Four rods hold the tail section of an underwater vehicle to the aft cap of its pressure housing. With one vehicle a year, that makes four rods.

The cap's outer face and the fore face of the tail frame are 163 mm apart. In the cap is a blind M8 thread, 11.5 mm deep, which must not be drilled through. The frame is drilled for M6 screws that come from behind. The rods stand 44 each side at 70 above the hull's axis, and 34 each side at 76 below it. Flats of a cross tunnel lie under the upper pair, 62.8 above the axis.

The worst load comes on the crane, in air: allow 20 kg of tail with its weight 450 mm behind the cap. The rods stand in sea water, and whoever fits them has little room for a spanner.

The tail's moment is 20 x 9.81 x 0.45 = 88 N m. Across the 146 mm between upper and lower pair, that is about 300 N along each rod, which is little. Bending matters more. Each rod also carries 49 N across, or 4 N m at its ends. If the 6.2 mm relief behind the stud took all of that, it would see 171 MPa, and 6061 yields near 276. In fact the 14 mm shoulder, drawn up tight on the cap, takes most of it.

The tunnel's flats allow a radius of 7.2 under the upper rods, so 14 mm is the practical diameter.

I turn the rod from 6061 bar and anodise it. The M8 stud is 10 long, so it can't bottom in the blind thread. The other end has an M6 thread 14 deep. A 4 mm cross hole, 25 from the cap, takes a tommy bar in place of a spanner.

The part in CadQuery (millimetres):

```python
"""Stern rod, stood on end: z runs aft along the rod's own axis from the cap's outer face, so DOWN points to the cap and FORE across the rod."""

import cadquery as cq

FRAME_X = (278, 422, 885, 1860, 2370)
FRAME_T = 24
ROD_D, ROD_STUD = 14, 12
HOUSING_X = 1815
HOUSING_L = 365
CAP_T = 15

FACE = FRAME_T / 2


def bay(k):
    """Stations of the faces between frames k and k + 1."""
    return FRAME_X[k] + FACE, FRAME_X[k + 1] - FACE


STERN_ROD_X = HOUSING_X + HOUSING_L + CAP_T
STERN_ROD_L = bay(3)[1] - STERN_ROD_X

edge = 0.8
stud_d, stud_end = 8, -ROD_STUD + 2
groove_d, groove_start = 6.2, -2.5

# rod and stud, with the thread's runout groove
piece = (
    cq.Workplane("XZ")
    .polyline([
        (0, stud_end),
        (stud_d / 2 - edge, stud_end),
        (stud_d / 2, stud_end + edge),
        (stud_d / 2, groove_start),
        (groove_d / 2, groove_start),
        (groove_d / 2, 0),
        (ROD_D / 2 - edge, 0),
        (ROD_D / 2, edge),
        (ROD_D / 2, STERN_ROD_L - edge),
        (ROD_D / 2 - edge, STERN_ROD_L),
        (0, STERN_ROD_L),
    ])
    .close()
    .revolve(360, (0, 0), (0, 1))
)

# M6 hole in the aft end, threaded for the length reach
m, pitch, reach = 6, 1, 14
r = (m - pitch) / 2
depth = reach + 3 * pitch
tapped = (
    cq.Workplane("XZ", origin=(0, 0, STERN_ROD_L))
    .polyline([(0, 0), (m / 2, 0), (m / 2, -reach), (r, -reach), (r, -depth), (0, -depth - 0.6 * r)])
    .close()
    .revolve(360, (0, 0), (0, 1))
)

# the cross hole takes a tommy bar
cross_hole = cq.Workplane("YZ", origin=(0, 0, 25)).circle(4 / 2).extrude(ROD_D, both=True)

result = piece.cut(tapped).cut(cross_hole)
```
